- Joins the elbow joint of a robot arm to its forearm tube, at a right angle. Wires pass from one to the other inside.
- Datum: where the joint's axis (z) crosses the forearm's (x).
- Joint side, mouth at z = −70.5: takes a flange spigot of Ø80.9, 9 long. The flange has ten radial M3 threads 4 from the mouth, at 18° and every 36°, and a Ø4 dowel hole 4.5 from it, at 108° from +x. A Ø3 gauge hole is needed 4 from the mouth, at −108°.
- A band, 1.5 thick and Ø90 outside, covers these 8 mm.
- Forearm side, mouth at x = 58.5: takes a tube spigot of Ø68.9, 12 long, with six Ø2.5 pins 2.75 from the mouth, at +y and every 60°. A band 3.5 wide, Ø81 outside, covers them.
- Load: 54 Nm about z.
- Splashes, daily wiping; 600 a year.

A hollow, closed corner with two machined mouths suits an A356 casting on a core. Milling it from solid would waste most of the block, and 600 a year don't carry a die-casting tool.

The barrel is Ø92 with a 3.2 wall. Its closed end is slightly crowned and rounded to 18, and the neck flows into the barrel without a crease, so nothing collects there. Where the neck's wall is 3.7, 54 Nm gives 54,000 / (π × 38.6² × 3.7) = 3 MPa, so strength doesn't set the wall.

The joint's mouth is bored Ø81, 9 deep, inside a 3 mm lip. Its countersunk screws, dowel and gauge hole all lie under the band.

The forearm is bonded into a Ø69 bore, 12 deep. The bond sees 54,000 / (π × 34.5² × 12) = 1.2 MPa, and the six pins back it up. The collar keeps 4.5 of wall under its band. Both mouths are milled, and the outside is painted.

The model, in FreeCAD:

```python
"""Elbow."""

import math
import FreeCAD as App
import Part
from FreeCAD import Vector

MEDIUM_R = 46  # barrel
MEDIUM_BAND = 45  # radius at the seams
MEDIUM_SEAM_SCREWS = 10
SMALL_BAND = 40.5
COLLAR_WIDTH, COLLAR_PIN = 3.5, 2.5
WALL = 3.2
ELBOW_MOUTH, ELBOW_END, ELBOW_EDGE, ELBOW_NECK = 70.5, 46, 18, 54
TUBE_SPIGOT = 12
COLLAR_LAND = 1
COLLAR_WALL = 4.5
COLLAR_PINS = 6
BAND_THICK = 1.5
LIP = 8
LIP_WALL = 3
SPIGOT = 9
LEDGE = 2.5
LEAD = 0.4
DOWEL = 4
DOWEL_AT = 4.5
ZERO_HOLE = 3
FLAT_HEAD, SUNK = 2.24, 0.15  # ISO 10642: head over thread, and how far it lies under a round face
DRILL_POINT = 0.3  # length of a 118 degree point over its diameter

MEDIUM_SEAT = MEDIUM_BAND - BAND_THICK
MEDIUM_SPIGOT = MEDIUM_SEAT - LIP_WALL
SMALL_SEAT = SMALL_BAND - BAND_THICK
DOWEL_ANGLE = 360 / MEDIUM_SEAM_SCREWS * (MEDIUM_SEAM_SCREWS // 4)  # on the flank, between two seam screws
PORT_FACE = ELBOW_NECK + COLLAR_WIDTH + COLLAR_LAND
PORT_ROOT = PORT_FACE - TUBE_SPIGOT  # where the port's bore opens into the hollow

PORT = App.Placement(Vector(0, 0, 0), App.Rotation(Vector(0, 1, 0), 90))
ELBOW_LIP = App.Placement(Vector(0, 0, -ELBOW_MOUTH), App.Rotation(Vector(0, 1, 0), 180))


def polar(r, angle, z=0):
    return Vector(r * math.cos(math.radians(angle)), r * math.sin(math.radians(angle)), z)


def circle_of(pcd, count, z=0, phase=0):
    return [polar(pcd / 2, phase + 360 * k / count, z) for k in range(count)]


def outward(points):
    """Places on a round face, each with its z pointing outward."""
    return [App.Placement(p, App.Rotation(Vector(0, 0, 1), Vector(p.x, p.y, 0))) for p in points]


def around(r, count, z):
    return outward(circle_of(2 * r, count, z, 180 / count))


def turned(section):
    """A half section of points (r, z), revolved about z."""
    points = [Vector(r, 0, z) for r, z in section]
    face = Part.Face(Part.makePolygon(points + points[:1]))
    return face.revolve(Vector(0, 0, 0), Vector(0, 0, 1), 360)


def drills(places, d, depth, sink=0):
    """Equal drilled holes, each entering against the z of its place; depth is that of the full diameter."""
    r = d / 2
    section = [(0, 0.3), (0, -depth - DRILL_POINT * d), (r, -depth)]
    if sink:
        section += [(r, r - sink / 2), (sink / 2 + 0.3, 0.3)]
    else:
        section += [(r, 0.3)]
    cutter = turned(section)
    return [cutter.transformed(place.toMatrix()) for place in places]


def countersunk(places, thread, depth):
    return drills(places, thread + 0.4, depth, sink=FLAT_HEAD * thread + 2 * SUNK)


def flare(r, neck, port, front, back, end, edge, sunk):
    """The neck that flows from a round port at x = neck into a barrel of radius r about z, whose end is rounded.
    It meets the barrel front and back degrees from the port's axis, and on the flanks almost at its widest; its rim lies sunk under the barrel's skin."""

    def on_barrel(way):
        near, far = 0, 3 * r
        for _ in range(30):
            middle = (near + far) / 2
            p = way * middle
            across = math.hypot(p.x, p.y)
            outside = math.hypot(max(across - r + edge, 0), max(p.z - end + edge, 0)) > edge - sunk
            near, far = (near, middle) if outside else (middle, far)
        return p

    def loop(points):
        curve = Part.BSplineCurve()
        curve.interpolate(Points=list(points), PeriodicFlag=True, Parameters=[float(k) for k in range(len(points) + 1)])
        return Part.Wire([curve.toShape()])

    rails = []
    for turn in circle_of(2, 24, phase=17):
        side, crotch = Vector(0, turn.y, turn.x), turn.x**2
        reach = 88 + ((back if turn.x > 0 else front) - 88) * crotch
        lean, ray, next_ray = [Vector(v.x, 0, 0) + side * v.y
                               for v in (polar(1, 178 - 14 * crotch), polar(1, reach), polar(1, reach - 1))]
        start, stop = Vector(neck, 0, 0) + side * port, on_barrel(ray)
        handle = 0.36 * (start - stop).Length
        rail = Part.BezierCurve()
        rail.setPoles([start, start + lean * handle, stop + (on_barrel(next_ray) - stop).normalize() * handle, stop])
        rails.append(rail.discretize(Number=7))
    rows = [loop(points) for points in zip(*rails)]
    root = loop([Vector(-2, 0.8 * rail[-1].y, 0.8 * rail[-1].z) for rail in rails])
    skin = [Part.Face(rows[0])]
    skin += Part.makeLoft(rows, False, False, False, 8).Faces
    skin += Part.makeLoft([rows[-1], root], False, True).Faces
    skin.append(Part.Face(root))
    shell = Part.makeCompound(skin)
    shell.sewShape()
    solid = Part.makeSolid(shell.Shells[0])
    if not solid.isValid():
        solid.fix(1e-7, 1e-7, 1e-3)
    return solid


def elbow_body(inset=0):
    """The elbow between its two seams, or with an inset the room in it. Its closed end is slightly crowned."""
    r, end, edge = MEDIUM_R - inset, ELBOW_END - inset, ELBOW_EDGE - inset
    start = LIP - ELBOW_MOUTH + (4 if inset else 0)

    # the rounded corner between the barrel and the crown
    corner, top = Vector(r, 0, end - 0.5), Vector(0, 0, end + 1.5)
    crown = (top - corner).normalize()
    reach = edge / math.tan(crown.getAngle(Vector(0, 0, -1)) / 2)
    centre = corner - Vector(edge, 0, reach)
    low, high = corner - Vector(0, 0, reach), corner + crown * reach
    middle = centre + (corner - centre).normalize() * edge

    bottom = Vector(0, 0, start)
    half = Part.Wire([
        Part.makePolygon([bottom, Vector(r - 1, 0, start), Vector(r, 0, start + 2), low]),
        Part.Arc(low, middle, high).toShape(),
        Part.makePolygon([high, top, bottom]),
    ])
    barrel = Part.Face(half).revolve(Vector(0, 0, 0), Vector(0, 0, 1), 360)
    neck = flare(r, PORT_ROOT if inset else ELBOW_NECK, SMALL_BAND - inset - (0.5 if inset else 0),
                 50, 58, end, edge, sunk=0.4)
    return barrel.fuse(neck)


def lip_holes():
    """For the screws, the dowel and the zero gauge, under the band of the lip, with x as on the output flange"""
    screws = [ELBOW_LIP * p for p in around(MEDIUM_SEAT, MEDIUM_SEAM_SCREWS, -LIP / 2)]
    dowel = [ELBOW_LIP * p for p in outward([polar(MEDIUM_SEAT, DOWEL_ANGLE, -DOWEL_AT)])]
    # At an axis's zero, the hole in its housing and the one under the next link's band stand in line, and take the two pins of a saddle gauge
    zero = [ELBOW_LIP * p for p in outward([polar(MEDIUM_SEAT, -DOWEL_ANGLE, -LIP / 2)])]
    return (countersunk(screws, 3, LIP_WALL + 0.5)
            + drills(dowel, DOWEL + 0.02, LIP_WALL + 1.5)
            + drills(zero, ZERO_HOLE, LIP_WALL + 1.5))


def port_holes():
    places = [PORT * p for p in around(SMALL_SEAT, COLLAR_PINS, ELBOW_NECK + COLLAR_WIDTH / 2)]
    return drills(places, COLLAR_PIN, COLLAR_WALL + 0.5)


# The outside of the ports beyond their necks: a lip under a joint's band, and a groove for a tube's
lip = Part.makeCylinder(MEDIUM_SEAT, LIP + 1, Vector(0, 0, -ELBOW_MOUTH))
collar = turned([
    (0, ELBOW_NECK - 1),
    (SMALL_SEAT, ELBOW_NECK - 1),
    (SMALL_SEAT, PORT_FACE - COLLAR_LAND),
    (SMALL_BAND, PORT_FACE - COLLAR_LAND),
    (SMALL_BAND, PORT_FACE),
    (0, PORT_FACE),
]).transformed(PORT.toMatrix())

lip_root = ELBOW_MOUTH - LIP - 5
lip_bore = turned([
    (0, -lip_root),
    (MEDIUM_SPIGOT - LEDGE, -lip_root),
    (MEDIUM_SPIGOT - LEDGE, SPIGOT - ELBOW_MOUTH),
    (MEDIUM_SPIGOT, SPIGOT - ELBOW_MOUTH),
    (MEDIUM_SPIGOT, LEAD - ELBOW_MOUTH),
    (MEDIUM_SPIGOT + 2 * LEAD, -LEAD - ELBOW_MOUTH),
    (0, -LEAD - ELBOW_MOUTH),
])
collar_r = SMALL_SEAT - COLLAR_WALL
collar_bore = turned([
    (0, PORT_ROOT - 1),
    (collar_r, PORT_ROOT - 1),
    (collar_r, PORT_FACE - LEAD),
    (collar_r + 2 * LEAD, PORT_FACE + LEAD),
    (0, PORT_FACE + LEAD),
]).transformed(PORT.toMatrix())

elbow = elbow_body().fuse(lip).fuse(collar)
elbow = elbow.cut(elbow_body(WALL)).cut(lip_bore).cut(collar_bore)
elbow = elbow.cut(lip_holes() + port_holes())

result = elbow.removeSplitter()
Part.show(result)
```
